Top and bottom members for the framed doors at the back of a machine hood. There are two doors with two of these each, so 240 a year.

Per door, measured from the door's outer edges:
- Door width 365 mm. The uprights of the frame are our own choice of bar; use the same.
- Corners are joined by crimped keys, 21 × 16 mm, legs 50 mm long measured from the corner.
- The pane is 5 mm acrylic, 1.7 kg. It stands on the lower member, 25 mm in from the edge; at the top its edge is 28 mm in, so that it can grow.
- A steel keeper for a magnetic catch sits on the inner face, centred 70 mm from the opening side and 15 mm from the horizontal edge. It has two M5 screws at 26 mm, and a tapped insert 15 × 15 × 38 backs it up inside.
- The keeper is 2 mm thick and must meet the catch 22 mm behind the door's front.

The door is pulled open by hand many times a day.

Keys inside and a pane held in a groove point to hollow glazing profile, so I mitre a 6063 bar at 45° on both ends to 365 mm. No welding, and the pane goes in before the last upright closes the frame.

Thickness is 20 mm, which puts the 2 mm keeper at the catch's 22. Walls are 2 mm, so the chamber is 16 high and 21 wide and takes the key without packing. Behind it is the pane's groove, 7 deep with a 5.4 mm mouth. The bar is 32 mm wide in all. At the top, the pane's edge 28 mm in still has 4 mm in the groove.

A 2 mm wall holds no useful M5 thread, hence the insert. Two 5.5 mm holes, 26 apart, let the screws through to it, drilled straight across the bar. At 70 mm from the opening side the insert begins at 51, just past the key's 50 mm leg. Top and bottom members are one and the same piece, turned over.

The model, in FreeCAD:

```python
"""Rear door rail."""

import FreeCAD as App
import Part
from FreeCAD import Vector

CLEAR = {3: 3.4, 4: 4.5, 5: 5.5, 6: 6.6, 8: 9}  # ISO 273, medium
BACK = Vector(0, 1, 0)
BAR_W = 32
BAR_T = 20
BAR_WALL = 2
BAR_GROOVE = 7
PANE_T = 5
REAR_DOOR_W = 365
NUT_PITCH = 26
CATCH_IN = 70
KEEPER_IN = 15


def span(size):
    """A size about the middle, or its two ends."""
    return tuple(sorted(size)) if isinstance(size, tuple) else (-size / 2, size / 2)


def block(x, y, z):
    (x0, x1), (y0, y1), (z0, z1) = span(x), span(y), span(z)
    return Part.makeBox(x1 - x0, y1 - y0, z1 - z0, Vector(x0, y0, z0))


def holes(points, way, d, depth):
    return [Part.makeCylinder(d / 2, depth, p, way) for p in points]


BAR_HOLLOW = (BAR_WALL, BAR_W - BAR_GROOVE - BAR_WALL)


def door_bar(length, across=0, inserts=()):
    """Glazing profile along z, mitred at both ends; x runs from the door's edge to the pane."""
    corners = [(0, -length / 2), (BAR_W, BAR_W - length / 2), (BAR_W, length / 2 - BAR_W), (0, length / 2)]
    points = [Vector(x, -BAR_T / 2, z) for x, z in corners]
    bar = Part.Face(Part.makePolygon(points + points[:1])).extrude(BACK * BAR_T)
    cuts = [
        block(BAR_HOLLOW, BAR_T - 2 * BAR_WALL, length),
        block((BAR_W - BAR_GROOVE, BAR_W - BAR_WALL), BAR_T - 2 * BAR_WALL, length),
        block((BAR_W - BAR_WALL, BAR_W), PANE_T + 0.4, length),
    ]
    cuts += holes([Vector(across, -BAR_T / 2, z + v) for z in inserts for v in span(NUT_PITCH)], BACK, CLEAR[5], BAR_T)
    for tool in cuts:
        bar = bar.cut(tool)
    return bar.removeSplitter()


width = REAR_DOOR_W

result = door_bar(width, KEEPER_IN, [width / 2 - CATCH_IN])
Part.show(result)
```
